- Carries a gearbox's input pinion on the end of a motor shaft, and lets the pinion be changed.
- Datum: the shaft's shoulder, 40 mm across. In front of it the shaft's nose is 35.05 mm in diameter and 18 mm long, with a 1 mm fillet at the shoulder.
- A key 10 mm wide stands 3 mm out of the nose, over its front 16 mm.
- Pinion: a 62 mm bore, 7 mm deep, must be centred; its floor rests 18.5 mm from the datum. Four M6 screws on a 52 mm circle, at 45° to the key, reach 13 mm past that floor.
- Load: 55 N m peak, both ways, with 784 N sideways at the teeth and 294 N along the shaft.
- The motor's fixed housing ends 1.5 mm behind the datum. The gearbox leaves 80 mm across.
- Gear grease all round. 6,000 a year.

Torque that reverses all day would hammer a key loose, so friction has to carry it. The bore is 35.00 mm on a 35.05 mm nose, and the collar goes on hot. The fit presses with about 100 MPa, which holds 0.12 × 100 × π × 35² × 16 / 2, or about 370 N m, less a tenth for the keyway. That is six times the peak. The 10 mm keyway is a safeguard and clears the key's top by 0.3 mm.

C45 bar is strong enough and turns well; the keyway is broached. The bore's rear edge is relieved by 1 mm for the shaft's fillet, so that the collar seats on the shoulder.

The front end is turned to 61.95 mm. It grows by about 0.03 mm when shrunk on and then fits the pinion's 62 mm bore closely. The body behind it is 64 mm across and ends 11 mm from the shoulder, so the pinion bears endwise only on the front face. Four M6 threads go right through, and the screws use 13 mm of them.

The part in build123d (millimetres):

```python
"""Collar."""

import math
from build123d import *

NOSE_D = 35
NOSE_FILLET = 1
NOSE_KEY = dict(w=10, h=8, l=16, shaft=5, hub=3.3)  # DIN 6885 AB, in a seat that is open at the end
COLLAR_D = 64
COLLAR_T = 11
COLLAR_PILOT = 62
COLLAR_L = 18.5
PINION_SCREW_R = 26


def polar(radius, angle):
    return radius * math.cos(math.radians(angle)), radius * math.sin(math.radians(angle))


def circle_of(radius, count, start=0):
    return [polar(radius, start + k * 360 / count) for k in range(count)]


PINION_HOLES = circle_of(PINION_SCREW_R, 4, 45)


def outline(points, plane=Plane.XZ):
    """A closed sketch through (x, y) or (x, y, corner radius); by default half a section, to revolve."""
    with BuildSketch(plane) as sketch:
        corners = [p[:2] for p in points]
        area = sum(a[0] * b[1] - a[1] * b[0] for a, b in zip(corners, corners[1:] + corners[:1]))
        Polygon(*(corners if area > 0 else corners[::-1]), align=None)
        for x, y, *radius in points:
            if radius:
                fillet(sketch.vertices().sort_by_distance((x, y, 0))[0], radius[0])
    return sketch.sketch


def keyway(key, bore):
    with BuildSketch() as sketch:
        Rectangle(bore / 2 + key["hub"], key["w"], align=(Align.MIN, Align.CENTER))
    return sketch.sketch


COLLAR_PILOT_R = COLLAR_PILOT / 2 - 0.025  # the diameter grows by 0.03 on the shaft
COLLAR_OUTSIDE = [(COLLAR_PILOT_R - 0.8, COLLAR_L), (COLLAR_PILOT_R, COLLAR_L - 0.8), (COLLAR_PILOT_R, COLLAR_T), (COLLAR_D / 2 - 0.5, COLLAR_T), (COLLAR_D / 2, COLLAR_T - 0.5),
                  (COLLAR_D / 2, 0.6), (COLLAR_D / 2 - 0.6, 0)]
COLLAR_BORE = [(NOSE_D / 2 + 0.4, COLLAR_L), (NOSE_D / 2, COLLAR_L - 0.4), (NOSE_D / 2, NOSE_FILLET), (NOSE_D / 2 + NOSE_FILLET, 0)]

with BuildPart() as collar:
    revolve(outline([*COLLAR_OUTSIDE, *COLLAR_BORE[::-1]]), Axis.Z)
    extrude(keyway(NOSE_KEY, NOSE_D), amount=COLLAR_L, mode=Mode.SUBTRACT)
    with Locations(*PINION_HOLES):
        Hole(3)

result = collar.part
```
